- **Purpose:** cover one steel handle of a pair of pliers, so that a bare hand can squeeze hard in comfort. No electrical insulation is asked for.
- **Handle it fits,** measured back from the pivot and out from the tool's centre line:
  - 51 mm back: centre 10.5 mm out, section 10.9 mm wide × 12.5 mm thick
  - 110 mm back: 20.7 mm out, 8.8 × 11.7 mm
  - 165 mm back: 16.8 mm out, 8.4 × 10.6 mm
  - 184 mm back: 18.4 mm out, 8 × 9.8 mm, then a round end to 188 mm
- **Handle surface:** forged, rounded, with 7° of draft each way from mid-thickness.
- **Room:** no thicker than the 16 mm head, so that the tool lies flat; no further back than 206 mm. The second handle mirrors this one across the centre line and must not touch when closed.
- **Load:** 600 N from a hand about 80 mm wide. It must not slide or turn.
- **Surroundings:** oil, damp and dirt.
- **Quantity:** 400,000 a year, two per tool.

A squeeze of 600 N over 80 mm of hand and roughly 12 mm of handle is 600 / 960 = 0.6 MPa, so a thin soft coat is enough to take the hardness off the steel. I mould it in TPE directly over the primed handle. Adhesion and the handle's double bend then hold it, and no separate fastening is needed.

The wall is 1.1 mm at the front and grows to 1.5 mm toward the end. The thickest place is about 15 mm, inside the 16 mm head. The outside has 2° of draft from the parting line at mid-thickness, so the mould opens cleanly.

The coat starts about 52 mm behind the pivot, with a mouth slanted 7° and a 0.6 mm radius on its lip. Closed, it stays about 4 mm from the centre line at its nearest. At the back it tapers to a point at 192.8 mm, which takes the gate and feeds the cavity evenly all round. Adhesion in oil is to be tested.

The part in FreeCAD (millimetres):

```python
"""Grip."""

import FreeCAD as App
import Part
from FreeCAD import Vector
from math import cos, radians, sin, tan

DRAFT = 7  # of the forged handle
HANDLE = [
    (-16, 5.2, 20.8, 12.5, 1.5, 5.5),
    (-33, 7.1, 15, 12.5, 1.5, 5.5),
    (-51, 10.5, 10.9, 12.5, 1.5, 5.5),
    (-70, 15.2, 9.8, 12.3, 1.8, 5.3),
    (-90, 19.2, 9.1, 12, 2.1, 5.1),
    (-110, 20.7, 8.8, 11.7, 2.4, 4.8),
    (-130, 20, 8.6, 11.4, 2.7, 4.6),
    (-150, 17.4, 8.5, 11, 3.1, 4.3),
    (-165, 16.8, 8.4, 10.6, 3.4, 4),
    (-177, 17.6, 8.3, 10.2, 3.6, 3.8),
    (-184, 18.4, 8, 9.8, 3.7, 3.7),
]
GRIP_WALLS = [1.1, 1.1, 1.1, 1.3, 1.4, 1.5, 1.5, 1.5, 1.5, 1.5, 1.5]  # at the handle's rows
GRIP_DRAFT, GRIP_LIP_R = 2, 0.6
GRIP_MOUTH, GRIP_SLANT = (-52.5, -11), 7
DRIP = [(-186, 18.6, 0.95), (-188, 18.6, 0.83), (-190, 18.4, 0.62), (-191.5, 18.2, 0.37), (-192.8, 18, 0.08)]  # x, y, scale


def slope(angle):
    return tan(radians(angle))


def flank(width, thick, r, draft):
    """The foot of a drafted side, and the start, middle and end of the round above it."""
    height = thick / 2
    corner = width / 2 - height * slope(draft)
    reach = r * slope((90 - draft) / 2)
    lean = radians(draft)
    middle = radians((90 + draft) / 2)
    return (
        (width / 2, 0),
        (corner + reach * sin(lean), height - reach * cos(lean)),
        (corner - reach + r * cos(middle), height - r + r * sin(middle)),
        (corner - reach, height),
    )


def section(x, y, width, thick, inner_r, outer_r, draft=DRAFT):
    """Across a handle, above the parting line: drafted, and rounder toward the palm."""
    inner = [Vector(x, u - y, v) for u, v in flank(width, thick, inner_r, draft)]
    outer = [Vector(x, -u - y, v) for u, v in flank(width, thick, outer_r, draft)]
    return Part.Wire([
        Part.makeLine(inner[0], inner[1]),
        Part.Arc(inner[1], inner[2], inner[3]).toShape(),
        Part.makeLine(inner[3], outer[3]),
        Part.Arc(outer[3], outer[2], outer[1]).toShape(),
        Part.makeLine(outer[1], outer[0]),
        Part.makeLine(outer[0], inner[0]),
    ])


def loft(sections):
    """A solid through the sections, with a true plane at the parting line."""
    faces = Part.makeLoft(sections, True, False, False, 8).Faces
    faces.sort(key=lambda face: face.CenterOfMass.z)
    base = Part.makeFace([faces[0].OuterWire], "Part::FaceMakerBullseye")
    if base.normalAt(0, 0).z > 0:
        base.reverse()
    return Part.Solid(Part.Shell([base] + faces[1:]))


def handle():
    """The steel handle, above the parting line."""
    x, y, width, thick, _, outer_r = HANDLE[-1]
    foot, side, middle, top = [Vector(x, u - y, v) for u, v in flank(width, thick, outer_r, DRAFT)]
    origin = Vector(x, -y, 0)
    crown = Vector(x, -y, thick / 2)
    profile = Part.Wire([
        Part.makeLine(origin, foot),
        Part.makeLine(foot, side),
        Part.Arc(side, middle, top).toShape(),
        Part.makeLine(top, crown),
        Part.makeLine(crown, origin),
    ])
    end = Part.Face(profile).revolve(origin, Vector(0, 0, 1), 180)
    return loft([section(*row) for row in HANDLE]).fuse(end)


def grip_skin():
    rows = [(x, y, width + 2 * coat, thick + 2 * coat, inner_r + coat, outer_r + coat)
            for (x, y, width, thick, inner_r, outer_r), coat in zip(HANDLE, GRIP_WALLS)]
    drip = rows[-1:] + [(x, y, *(size * factor for size in rows[-1][2:])) for x, y, factor in DRIP]
    sleeve, tip = (loft([section(*row, GRIP_DRAFT) for row in run]) for run in (rows, drip))
    mouth = Part.makeBox(60, 100, 100, Vector(0, -50, -50))
    mouth.Placement = App.Placement(Vector(*GRIP_MOUTH, 0), App.Rotation(Vector(0, 0, 1), -GRIP_SLANT))
    skin = sleeve.fuse(tip).cut(mouth)
    lip = max(skin.Faces, key=lambda face: face.CenterOfMass.x)
    edges = sorted(lip.Edges, key=lambda edge: edge.CenterOfMass.z)[1:]  # all but the parting line
    return skin.makeFillet(GRIP_LIP_R, edges)


half = grip_skin().cut(handle())
result = half.fuse(half.mirror(Vector(0, 0, 0), Vector(0, 0, 1))).removeSplitter()
Part.show(result)
```
